Each drive wheel of an indoor robot is pressed down by a coil spring between a swinging arm and a fixed bridge. One of these parts centres each end of the spring.

- Spring: 26 outside, 2.2 wire, closed flat ends, 65 long as fitted.
- The arm's face and the bridge's face are 71 apart at that point; both seats are alike.
- An M5 cap screw on the spring's axis, head 8.5 across and 5 high, holds each seat.
- Arm and bridge are 34.5 and 32 wide.
- The spring shortens to 35 at worst, at 130 N, while the arm tilts 13 degrees. It lengthens to 82 in droop.
- Damp, no lubrication. 3,200 a year.

Two equal seats share the 6 mm that the 65 mm spring leaves between the faces, so each flange is 3 thick. It is 28 across: 1 mm beyond the spring all round, and inside the width of arm and bridge.

A 20.2 spigot enters the spring's 21.6 bore. The 0.7 gap on each side lets the coil tilt with the arm, and the 1 mm chamfer leads it on. The spigot stands 7 above the flange, about three wires. At the shortest spring, two spigots and two screw heads take 24 of the 35 mm, so they don't meet.

The load is light: 130 N on the coil's 164 mm² ring is 0.8 MPa. Acetal takes that, slides dry and doesn't rust. The part is round throughout with a 5.5 through hole, so it is turned and parted from rod, and needs no mould.

The model, in build123d:

```python
"""Spring seat."""

from build123d import *

CLEAR = {3: 3.4, 4: 4.5, 5: 5.5, 6: 6.6}  # ISO 273 clearance holes
SPRING_D = 26
SPRING_WIRE = 2.2
SEAT_T, SEAT_H = 3, 10


def turned(*points):
    """A solid of revolution about z, from (radius, z) corners."""
    with BuildPart() as part:
        with BuildSketch(Plane.XZ):
            Polygon(*points, align=None)
        revolve(axis=Axis.Z)
    return part.part


SEAT_R, SPIGOT_R = SPRING_D / 2 + 1, SPRING_D / 2 - SPRING_WIRE - 0.7
SEAT_SPIGOT = [(SPIGOT_R - 1, SEAT_H), (SPIGOT_R, SEAT_H - 1), (SPIGOT_R, SEAT_T), (SEAT_R, SEAT_T)]

with BuildPart() as seat:
    add(turned(*SEAT_SPIGOT, (SEAT_R, 0), (CLEAR[5] / 2, 0), (CLEAR[5] / 2, SEAT_H)))

result = seat.part
```
